Please design the window that closes the side of a bench robot's work area. Measure y back from the inner face of the shut front door, which closes against the window's front edge, and z up from the bench, on the frame's outer face. The frame's opening runs from z = 88 to 545 and back to y = 501; a gusset cuts off its upper rear corner from (170, 545) to (501, 369). Frame threads, M4, are at (40, 79), (460, 79), (470, 396.5) and (240, 518.5). A trim strip starts at z = 545 and an end cover at y = 500.

The window also carries two things on its inner face: a gas spring's foot with M4 threads at (42, 216) and (42, 244), and a door lock with threads at (16, 150) and (16, 195). The spring pushes with 45 N all the time, along a line 14 mm inside the window. People must see in. 15 to 32 °C, mild detergent only. One each side, 600 a year.

It must be clear, flat and stiff enough to carry the gas spring, so I use 5 mm acrylic, laser-cut to outline. The shape follows the opening: 499 mm deep and from z = 70 to 544, with a sloping edge that overlaps the gusset. It stops 1 mm short of the trim and the end cover. Corners are rounded to 2 mm. Being flat, one pane serves both sides.

All eight holes are 5.5 mm for M4 screws on wide washers. Between the furthest frame screws acrylic outgrows aluminium by 535 x 47e-6 x 17 K = 0.4 mm, and each hole allows 0.75 mm.

The spring's line lies 16.5 mm from the middle of the pane's thickness, which gives 45 x 16.5 = 740 N mm, half of it going up and half down. Across a 20 mm wide foot less the hole, that is 370 / (14.5 x 5² / 6) = 6 MPa. This is low but permanent, and acrylic crazes at stressed laser-cut holes. The holes are therefore drilled and the pane annealed.

CAD program (build123d, mm):

```python
"""Lower guard."""

from build123d import *

RIGHT = Vector(1, 0, 0)
LEFT = -RIGHT
SIDES = (-1, 1)
CUT = Mode.SUBTRACT
FLOAT_HOLE = 5.5
GUARD_T = 5
HOUSE_Y = 500
BEAM_LOW = 545
GUARD_SCREWS = [(40, 79), (460, 79), (470, 396.5), (240, 518.5)]
LUG_SIDE = 14
STRUT_FOOT = (42, 230)
LOCK_Y = 16
LOCK_Z = 135
LOCK_HOLES = (15, 60)


def aim(point, normal, x_dir=None):
    return Plane(origin=point, x_dir=x_dir, z_dir=normal).location


def on_x(x, points):
    return [(x, y, z) for y, z in points]


def prism(plane, outline, amount, radius=0, mode=Mode.ADD):
    with BuildSketch(plane) as sketch:
        Polygon(*outline, align=None)
        if radius:
            fillet(sketch.vertices(), radius)
    extrude(sketch.sketch, amount, dir=plane.z_dir, mode=mode)


def drill(d, depth, normal, points):
    with Locations(*[aim(p, normal) for p in points]):
        Cylinder(d / 2, depth, align=(Align.CENTER, Align.CENTER, Align.MAX), mode=CUT)


def guard_fittings():
    return [(STRUT_FOOT[0], STRUT_FOOT[1] + s * LUG_SIDE) for s in SIDES] + [(LOCK_Y, LOCK_Z + z) for z in LOCK_HOLES]


with BuildPart() as p:
    prism(Plane.YZ, [(0, 70), (HOUSE_Y - 1, 70), (HOUSE_Y - 1, 392), (212, BEAM_LOW - 1), (0, BEAM_LOW - 1)], GUARD_T, 2)
    drill(FLOAT_HOLE, GUARD_T, LEFT, on_x(0, GUARD_SCREWS + guard_fittings()))

result = p.part
```
